A toy robot keeps one AAA cell in its left leg, and you are designing the cover on the outer side. Toy rules apply: it opens only with a tool, and the screw may not come away from it.

Datum: the screw's axis, y to the rear, z up. Depth is counted inward from the leg's screw seat.

- Opening: (−9.6, 61.8), (4.8, 61.8), (4.8, −4.6), (−4.8, −4.6), (−4.8, 2.8), (−9, 2.8), (−10.4, 16.8), (−10.4, 50.8). Its two lowest corners are rounded to 4 mm, the two highest and the one at (−9, 2.8) to 1 mm. A ledge lies 1.6 mm under the leg's skin, except along the top 3 mm and over the cell, whose bay is open from y −7.8 to 3 and from z 6.4 to 54.6. The wall above the opening is 1.5 mm thick and free behind.
- Screw: M2 × 6, head 4 mm, into a nut whose near face is 2.0 mm deep. A 4.4 mm retaining washer sits on the thread just under the cover. The seat is 6.6 mm wide and lies 3.7 mm under the leg's skin.
- Cell: 10.5 mm diameter, axis at y −2.4, lower end at z 10 on a 2.6 N coil spring. Its outer side is 8.35 mm deep.

The cover should continue the leg's surface. Annual quantity 100,000.

One screw is enough if the other end hooks in. A tongue at the top, about 1.1 mm thick, reaches 1 mm behind the leg's wall, so the cover is tilted in and then fastened at the bottom.

The plate is moulded in ABS, 1.6 mm thick to lie flush on the ledge, with 0.2 mm of gap round its edge. Its outside carries on the leg's shape, with panel lines and shallow vents.

Round the screw, a 6.3 mm boss stands on the leg's seat. The head sinks into a 4.6 mm pocket with 1.5 mm of floor under it, and the hole is 2.4 mm. The washer on the thread cannot pass that hole, so the loosened screw stays in the cover.

A coil spring lets the cell's lower end wander outward. A rib inside, about 5 mm above that end, stops 0.25 mm short of the largest cell and keeps it on the spring.

The part in CadQuery (millimetres):

```python
"""Door left, drawn where it stands on the upright robot: x outward from the robot's middle, y to the rear, z up from the floor.
The screw's axis lies at y 1.4, z 39.2, and the leg's screw seat at x 38.6."""

import math
import cadquery as cq

WALL = 1.5
END_DRAFT = 2.0
LINE_WIDTH, LINE_DEPTH = 0.5, 0.35  # panel lines
LEG_SEAM, LEG_SPLAY = 30, -0.1  # the legs' parting plane: x at the floor, and its slope
RIB = 1.1
RIB_DRAFT = 0.7
CLEAR_D = 2.4
POCKET_D = 4.6
SLEEVE_FLOOR = 1.5


def tan(degrees):
    return math.tan(math.radians(degrees))


def box(u0, u1, v0, v1, radius=0):
    return [(u0, v0, radius), (u1, v0, radius), (u1, v1, radius), (u0, v1, radius)]


def beside(points, by, closed):
    """Corners moved square to their edges, to the right of the way they run."""
    flat, moved = [cq.Vector(p[0], p[1]) for p in points], []
    for k, here in enumerate(flat):
        ways = [(b - a).normalized() for a, b in ((flat[k - 1], here), (here, flat[(k + 1) % len(flat)]))]
        if not closed and k in (0, len(flat) - 1):
            ways = [ways[k == 0]] * 2
        mitre = (ways[0] + ways[1]) * (1 / (1 + ways[0].dot(ways[1])))
        moved.append((here.x + by * mitre.y, here.y - by * mitre.x, ways[0].cross(ways[1]).z))
    return moved


def grown(outline, by):
    """An outline of corners (u, v, radius), larger all round."""
    turn = math.copysign(1, sum(a[0] * b[1] - a[1] * b[0] for a, b in zip(outline, [*outline[1:], outline[0]])))
    return [
        (u, v, max(p[2] + by * math.copysign(1, bend * turn), 0.1) if p[2:] and p[2] else 0)
        for p, (u, v, bend) in zip(outline, beside(outline, by * turn, True))
    ]


def stroke(line, width):
    """The outline of a band along a line of corners."""
    return [p[:2] for p in beside(line, width / 2, False) + beside(line, -width / 2, False)[::-1]]


def slot(a, b, width):
    """The outline of a round-ended slot from a to b."""
    return [(*p, 0.45 * width) for p in stroke([a, b], width)]


def prism(outline, start, end):
    """An outline of corners (y, z, radius) extruded along x."""
    at, runs = [cq.Vector(p[0], p[1]) for p in outline], []
    for k, p in enumerate(outline):
        if p[2:] and p[2]:
            a, b = (at[k - 1] - at[k]).normalized(), (at[(k + 1) % len(at)] - at[k]).normalized()
            half = a.getAngle(b) / 2
            run = [
                at[k] + a * (p[2] / math.tan(half)),
                at[k] + (a + b).normalized() * (p[2] / math.sin(half) - p[2]),
                at[k] + b * (p[2] / math.tan(half)),
            ]
        else:
            run = [at[k]]
        runs.append([(q.x, q.y) for q in run])
    profile = cq.Workplane("YZ", origin=(start, 0, 0)).moveTo(*runs[0][-1])
    for run in runs[1:] + runs[:1]:
        profile = profile.lineTo(*run[0])
        if len(run) == 3:
            profile = profile.threePointArc(run[1], run[2])
    return profile.wire().extrude(end - start)


def peg(at, diameter, start, end, draft=0.0):
    """A round boss or hole along x; with draft it narrows toward the end."""
    length = end - start
    if not draft:
        return cq.Workplane("YZ", origin=(start, *at)).circle(diameter / 2).extrude(length)
    return cq.Workplane(
        obj=cq.Solid.makeCone(
            diameter / 2, diameter / 2 - length * tan(draft), length, cq.Vector(start, *at), cq.Vector(1, 0, 0)
        )
    )


def spans(lengths, blends):
    """Straights and blends along a line of corners, as lists of (corner, next corner, share of the way)."""
    ends, out = [], []
    for k, length in enumerate(lengths):
        a, b = blends[k] / length, blends[k + 1] / length
        ends.append((a / (a + b),) * 2 if a + b > 0.8 else (a, 1 - b))
    for k, (a, b) in enumerate(ends):
        n = k + 1
        if b > a:
            out.append([(k, n, a), (k, n, b)])
        if n < len(ends) and blends[n]:
            out.append([(k, n, b), (k, n, 1), (n, n + 1, ends[n][0])])
    return out


def total(vectors):
    return sum(vectors, cq.Vector())


def levelled(ring):
    """A section's corners laid into their mean plane, so that it can close the body."""
    centre = total(ring) * (1 / len(ring))
    normal = total((a - centre).cross(b - centre) for a, b in zip(ring, ring[1:] + ring[:1])).normalized()
    if abs(normal.z) > 0.7:
        return [p - normal * (p - centre).dot(normal) for p in ring], normal
    return [p - cq.Vector(0, (p - centre).dot(normal) / normal.y, 0) for p in ring], normal


def sunk(net, depth):
    """A net of sections moved inward by depth, for the inside of a wall."""
    rows, columns = len(net), len(net[0])
    way = math.copysign(1, levelled(net[rows // 2])[1].dot(total(net[-1]) - total(net[0])))
    caps = {0: levelled(net[0])[1] * way, rows - 1: levelled(net[-1])[1] * -way}
    moved = [[] for _ in net]
    for i in range(rows):
        for j in range(columns):
            along = [(net[i + s][j] - net[i][j]) * s for s in (-1, 1) if 0 <= i + s < rows]
            across = [(net[i][j + s] - net[i][j]) * s for s in (-1, 1) if 0 <= j + s < columns]
            normals = [a.cross(b).normalized() * way for a in along for b in across]
            normals += [caps[i]] * 2 if i in caps else []
            normals = [(n.x, n.y, n.z * (0 < j < columns - 1)) for n in normals]
            shift = [0, 0, 0]
            for _ in range(12):
                lack = [(depth - sum(a * b for a, b in zip(n, shift))) / len(normals) for n in normals]
                shift = [s + sum(f * n[k] for f, n in zip(lack, normals)) for k, s in enumerate(shift)]
            moved[i].append(net[i][j] + cq.Vector(*shift))
    return moved


def curve(points):
    return cq.Edge.makeBezier(list(points))


def patch(grid):
    """The face over a grid of two or three control points each way."""
    columns = list(zip(*grid))
    if len(grid) == 2:
        return cq.Face.makeRuledSurface(curve(grid[0]), curve(grid[1]))
    if len(columns) == 2:
        return cq.Face.makeRuledSurface(curve(columns[0]), curve(columns[1]))
    rim = cq.Wire.assembleEdges(
        [curve(grid[0]), curve(columns[-1]), curve(grid[-1][::-1]), curve(columns[0][::-1])]
    )
    middle = total(p * (a * b / 16) for a, row in zip((1, 2, 1), grid) for b, p in zip((1, 2, 1), row))
    return cq.Face.makeNSidedSurface([rim], [middle])


def blend_loft(net, row_blends, corner_blends, depth, place):
    """A loft through sections of corners, straight from corner to corner, with every crease blended over its given length.
    The sections begin and end on the parting plane. With depth: the same body, that far under the skin."""
    columns = len(net[0])
    steps = [sum((b - a).Length for a, b in zip(*pair)) / columns for pair in zip(net, net[1:])]
    sides = [sum((ring[j + 1] - ring[j]).Length for ring in net) / len(net) for j in range(columns - 1)]
    net = [levelled(net[0])[0], *net[1:-1], levelled(net[-1])[0]]
    if depth:
        net = sunk(net, depth)
        past = min(0, *(p.z for ring in net for p in ring[1:-1])) - 0.4 - depth / 2
        net = [[cq.Vector(p.x, p.y, past) if j in (0, columns - 1) else p for j, p in enumerate(ring)] for ring in net]
        net = [levelled(net[0])[0], *net[1:-1], levelled(net[-1])[0]]
    net = [[place(p) for p in ring] for ring in net]
    along = spans(steps, [b * (b > depth) for b in row_blends])
    across = spans(sides, [b * (b > depth) for b in corner_blends])

    def point(row, column):
        (i, k, s), (j, n, t) = row, column
        return (net[i][j] * (1 - t) + net[i][n] * t) * (1 - s) + (net[k][j] * (1 - t) + net[k][n] * t) * s

    faces = [patch([[point(r, c) for c in strip] for r in band]) for band in along for strip in across]
    rim, chords = (across[0][0], across[-1][-1]), []
    for row in (along[0][0], along[-1][-1]):
        chords.append(curve([point(row, c) for c in rim]))
        section = [curve([point(row, c) for c in strip]) for strip in across]
        faces.append(cq.Face.makeFromWires(cq.Wire.assembleEdges(section + chords[-1:])))
    borders = [[curve([point(r, c) for r in band]) for band in along] for c in rim]
    faces.append(cq.Face.makeFromWires(cq.Wire.assembleEdges(borders[0] + chords[1:] + borders[1][::-1] + chords[:1])))
    return cq.Solid.makeSolid(cq.Shell.makeShell(faces))


def line(*points):
    return stroke(points, LINE_WIDTH)


LEG_RIM = [(16, 0, -17, 15.6), (33, 4, -16.4, 15.2), (44, 4, -15, 14.2), (62, 1, -13.8, 14), (67, 1.2, -12.2, 13.4), (72, 0.6, -12.2, 13), (78, 1.2, -12.2, 12.8),
           (86, 3, -12.2, 12.8), (93, 1.5, -11.6, 13), (98.8, 0.5, -11.4, 13.2), (100, 0.5, -11.4, 13.2), (112, 6, -10.6, 13.6), (118.4, 3, -7.8, 10.8), (120.8, 0, -4.2, 5)]
LEG_OUTER = [(9, 18.8, 0.4), (8, 16.2, 0.4), (7.2, 14.4, 1.6), (6.2, 13, 4.2), (5.4, 12.2, 4.6), (5, 11.2, 3.4), (4.6, 9.6, 0.8),
             (4.5, 10, 0.6), (4.4, 10.6, 0.8), (4.2, 10.4, 0.8), (4.2, 10.4, 0.8), (4, 10.2, 0.8), (3.4, 8, 0.5), (2, 4.4, 0.3)]
CORNER_BLENDS = [0, 1.2, 0.6, 0.8, 0.8, 0.6, 2.4, 0]


def parting(height):
    return LEG_SEAM + LEG_SPLAY * height


def body(depth=0.0):
    """The leg's outer half as a solid, or what lies more than depth under its surface."""
    ends = {0: tan(END_DRAFT), len(LEG_RIM) - 1: -tan(END_DRAFT)}
    net = []
    for k, ((z, _, front, back), (face, flank, pod)) in enumerate(zip(LEG_RIM, LEG_OUTER)):
        a, b = max(0.62 * front, -7), min(0.55 * back, 6.6)
        # corners are (across, out from the parting)
        corners = [(front, 0), (front + 0.6, face), (a, flank), (0.62 * a, flank + pod), (0.68 * b, flank + pod), (b, flank), (back - 0.7, face * 1.1), (back, 0)]
        net.append([cq.Vector(across, z + ends.get(k, 0) * out, out) for across, out in corners])
    return cq.Workplane(
        obj=blend_loft(
            net, [row[1] for row in LEG_RIM], CORNER_BLENDS, depth, lambda p: cq.Vector(parting(p.y) + p.z, p.x, p.y)
        )
    )


def punch(outline, start=-3.0):
    """An outline carried along the pull, from start beyond the parting out through the skin."""
    seam = parting(sum(p[1] for p in outline) / len(outline))
    return prism(outline, seam + start, seam + start + 32)


CELL_Y = -1
DOOR = [(-8.2, 101, 1), (6.2, 101, 1), (6.2, 34.6, 4), (-3.4, 34.6, 4), (-3.4, 42), (-7.6, 42, 1), (-9, 56), (-9, 90)]
DOOR_T = 1.6
DOOR_GAP = 0.2
DOOR_BACKING = 2.9
DOOR_SCREW, DOOR_SEAT_X = (1.4, 39.2), 38.6
CELL_RIB_X = 30.5  # the rib on the door holds the cell's lower end on its spring
DOOR_TONGUE = box(-2.6, 2.6, 99.6, 102)


def bearing(a, b):
    return math.degrees(math.atan2(b[1] - a[1], b[0] - a[0]))


def louvres(outline, bars):
    """The fields into which level bars at these heights part a vent's outline."""
    def edges(z):
        return sorted((a[0] + (b[0] - a[0]) * (z - a[1]) / (b[1] - a[1]), z) for a, b in zip(outline, [*outline[1:], outline[0]]) if (a[1] > z) != (b[1] > z))

    levels, fields = [math.inf, *(z + s * LINE_WIDTH * 0.7 for z in bars for s in (1, -1)), -math.inf], []
    for high, low in zip(levels[::2], levels[1::2]):
        corners = [p for p in outline if low < p[1] < high] + edges(high) + edges(low)
        middle = [sum(c) / len(corners) for c in zip(*corners)]
        fields.append(sorted(corners, key=lambda p: bearing(middle, p)))
    return fields


def vent(top, bottom):
    return louvres([(-6.3, top), (-5.3, top - 6), (-6.3, bottom), (-7, top - 7)], (top - 4.6, top - 7.8))


def make_door_left():
    marks = [*vent(69, 55), line((-10, 88.9), (7, 88.9)), line((-10, 81.9), (7, 81.9)), line((-1.4, 52), (0.4, 47.6), (2.2, 52)), *(slot((-2, z), (2.8, z), 0.9) for z in (58.4, 60.4))]
    engraving = punch(marks[0])
    for mark in marks[1:]:
        engraving = engraving.union(punch(mark))
    engraving = engraving.cut(body(LINE_DEPTH))
    door = punch(grown(DOOR, -DOOR_GAP), 0).intersect(body()).cut(engraving).cut(body(DOOR_T))

    # Bosses and ribs, ended inside the wall
    inside = body(WALL / 2)
    length = 46 - CELL_RIB_X
    spread = 2 * length * tan(RIB_DRAFT)
    cell_rib = (
        cq.Workplane("YZ", origin=(CELL_RIB_X, CELL_Y, 54 + RIB / 2))
        .rect(6, RIB)
        .workplane(offset=length)
        .rect(6 + spread, RIB + spread)
        .loft(ruled=True)
    )
    boss = peg(DOOR_SCREW, 6.3, DOOR_SEAT_X, 46, -10)
    door = door.union(boss.union(cell_rib).intersect(inside))

    root = box(DOOR_TONGUE[0][0], DOOR_TONGUE[1][0], DOOR_TONGUE[0][1], DOOR[0][1] - DOOR_GAP - 0.1)
    tongue = (
        punch(DOOR_TONGUE)
        .intersect(body(WALL + 0.3))
        .union(punch(grown(root, 0.1)).intersect(inside))
        .cut(body(DOOR_BACKING))
    )
    return (
        door.union(tongue)
        .cut(peg(DOOR_SCREW, POCKET_D, DOOR_SEAT_X + SLEEVE_FLOOR, 46, -8))
        .cut(peg(DOOR_SCREW, CLEAR_D, 36, 42))
    )


result = make_door_left()
```
